An electroporation cuvette carries its pulse through two of these electrodes, one on each side of a 1 mm layer of liquid. Each takes current from a sprung contact outside to the liquid inside. Sizes are from the lower end and the sample face.

- The contact bears on a face 5.75 mm behind the sample face, within 0.05 mm. It touches a strip 8 mm wide, from 1.5 to 19.5 mm up, with up to 15 N.
- Liquid covers a centred strip 7.5 mm wide, from 7 to 20.2 mm up. Clear plastic is moulded round the rest, except the contact face, and must both hold the electrode and seal against it without adhesive.
- The plastic column leaves room for 11 mm of width and 22 mm of height.
- The sample face may not move by more than 0.01 mm under the contact's load.
- Peak 2.5 kV; burrs would start arcs. Used once, after gamma sterilising.
- It must not be possible to load it upside down.
- 2,000,000 a year.

Two million a year rules out machining, so one constant section does every job: an H in aluminium 6063-T6, extruded, drawn to its 5.75 mm depth and sawn to 21.5 mm. Both ends are alike, so either may go down.

The plastic fills the two channels, 3.05 mm wide and 3.5 mm deep, and locks the electrode in place. At 10.5 mm wide, the working plate gives the plastic 1.5 mm to seal on beyond each side of the liquid.

The working plate is 1.5 mm thick. Across the 7.5 mm strip, 15 N bends it by well under 0.001 mm. The web is 3.5 mm thick and the contact plate 1.2 mm, with 9.9 mm of flat for the 8 mm contact.

Corners have a 0.3 mm radius, which suits the die and leaves no sharp long edges. Bulk deburring and polishing clean up the sawn ends. The metal is left unanodised, since an oxide coat would insulate both faces.

CAD program (build123d, mm):

```python
"""Electrode. A length of the H, with its working face at x = 0."""

from build123d import *

SIDE = 12.5  # mates with the standard cuvette holder, 12.65 to 13 wide
GAP = 1  # the field is the voltage over this gap
ELECTRODE_W = 10.5
ELECTRODE_H = 21.5
ELECTRODE_R = 0.3
CONTACT_T = 1.2
WORKING_T = 1.5
WEB_T = 3.5
ELECTRODE_D = (SIDE - GAP) / 2


def electrode_section():
    """The H, with every corner rounded for the die."""
    with BuildSketch() as section:
        Rectangle(ELECTRODE_D, WEB_T, align=(Align.MIN, Align.CENTER))
        Rectangle(WORKING_T, ELECTRODE_W, align=(Align.MIN, Align.CENTER))
        with Locations((ELECTRODE_D, 0)):
            Rectangle(CONTACT_T, ELECTRODE_W, align=(Align.MAX, Align.CENTER))
        fillet(section.vertices(), ELECTRODE_R)
    return section.sketch


with BuildPart() as electrode:
    extrude(electrode_section(), ELECTRODE_H)

result = electrode.part
```
